The heated chamber of a benchtop oven hangs from the cabinet's front. This part holds up its rear end and should pass as little heat as possible to the cabinet floor.

Measure from the floor's upper face and from the rear face of the chamber's back plate, which stands upright. The plate's lower edge is 101 mm above the floor. Two M6 studs point rearward from it, 122 mm up and 35 mm either side of the middle; each has a foot 7.5 mm in diameter and 1 mm high. Two ST4.2 screws come up through the floor, 18 mm behind the plate, also 35 mm either side of the middle.

With a full shelf the chamber weighs about 19 kg, and half of that, 93 N, rests here. As it heats to about 240 °C its rear moves back 1 mm, while the floor stays near 50 °C. The surroundings are dry glass wool. We need 600 a year.

Little weight, much heat and a support that must give by 1 mm all point to a thin sheet. I use 1.5 mm 304 stainless, which conducts poorly and needs no coating at 240 °C. It is laser cut and folded once into an upright and a 30 mm foot.

A window, 60 x 85 mm, leaves a 20 mm strip on each side. Over its height the section falls from 150 to 60 mm², so the heat falls from about 5 W to 0.016 x 60/85 x 190 = 2 W. The load still puts only 93/60 = 1.6 MPa on the strips.

The strips also bend as the chamber grows. If they took up the whole 1 mm, they would see 3 x 193,000 x 1.5 x 1/85² = 120 MPa, close to what hot 304 bears; the foot's flexing lowers it.

The upper holes are 8 mm so that they pass over the studs' feet and the leg lies flat on the plate. The foot's 3.4 mm holes let the screws cut their own thread.

The part in build123d (millimetres):

```python
"""Chamber leg."""

from build123d import *

X = Vector(1, 0, 0)
Z = Vector(0, 0, 1)
SIDES = (-1, 1)
SHEET = 1.2
PILOT = 3.2  # for ST4.2 tapping screws
LEG_T, LEG_W, LEG_H, LEG_FOOT, LEG_PITCH = 1.5, 100, 135, 30, 70
LEG_STUD_UP, LEG_SCREW_BACK, LEG_WINDOW, LEG_WINDOW_UP = 122, 18, (60, 85, 8), 62
STUD_HOLE = 8  # passes the flange of an M6 weld stud


def seat(point, way=Z, across=None):
    """A place whose z axis points along way and whose x axis lies along across."""
    return Plane(origin=point, x_dir=across, z_dir=way).location


def slab(xs, ys, zs, mode=Mode.ADD):
    with Locations((min(xs), min(ys), min(zs))):
        Box(*(abs(b - a) for a, b in (xs, ys, zs)), align=Align.MIN, mode=mode)


def holes(points, way, d, depth=5):
    with Locations(*[seat(p, way) for p in points]):
        Hole(d / 2, depth)


def flange(a, b, inward, up, height, t=SHEET, radius=None, mitre=(0, 0), ears=0):
    """A square bend and its leg along the outside edge a-b. The face it is folded from lies toward inward.
    mitre cuts the leg's ends back; ears lengthen them to close a box corner."""
    a, b, outer = Vector(a), Vector(b), (radius or t) + t
    along, length = (b - a).normalized(), (b - a).length
    with BuildPart() as fold:
        with BuildSketch(Plane(a + (inward + up) * outer, x_dir=inward, z_dir=inward.cross(up))):
            Circle(outer)
            Circle(outer - t, mode=Mode.SUBTRACT)
            Rectangle(outer, outer, align=Align.MAX, mode=Mode.INTERSECT)
        extrude(amount=length, dir=along)
        with BuildSketch(Plane(a, x_dir=along, z_dir=along.cross(up))):
            Polygon((-ears, outer), (length + ears, outer), (length + ears - mitre[1], height), (mitre[0] - ears, height), align=None)
        extrude(amount=t, dir=inward)
    return fold.part


with BuildPart() as leg:
    slab((-LEG_T, 0), (-LEG_W / 2, LEG_W / 2), (2 * LEG_T, LEG_H))
    add(flange((0, -LEG_W / 2), (0, LEG_W / 2), Z, -X, LEG_FOOT, LEG_T))
    holes([(0, s * LEG_PITCH / 2, LEG_STUD_UP) for s in SIDES], X, STUD_HOLE)
    holes([(-LEG_SCREW_BACK, s * LEG_PITCH / 2) for s in SIDES], Z, PILOT + 0.2)
    with BuildSketch(Plane.YZ):  # the window cuts the heat that flows to the base
        with Locations((0, LEG_WINDOW_UP)):
            RectangleRounded(*LEG_WINDOW)
    extrude(amount=-LEG_T, mode=Mode.SUBTRACT)

result = leg.part
```
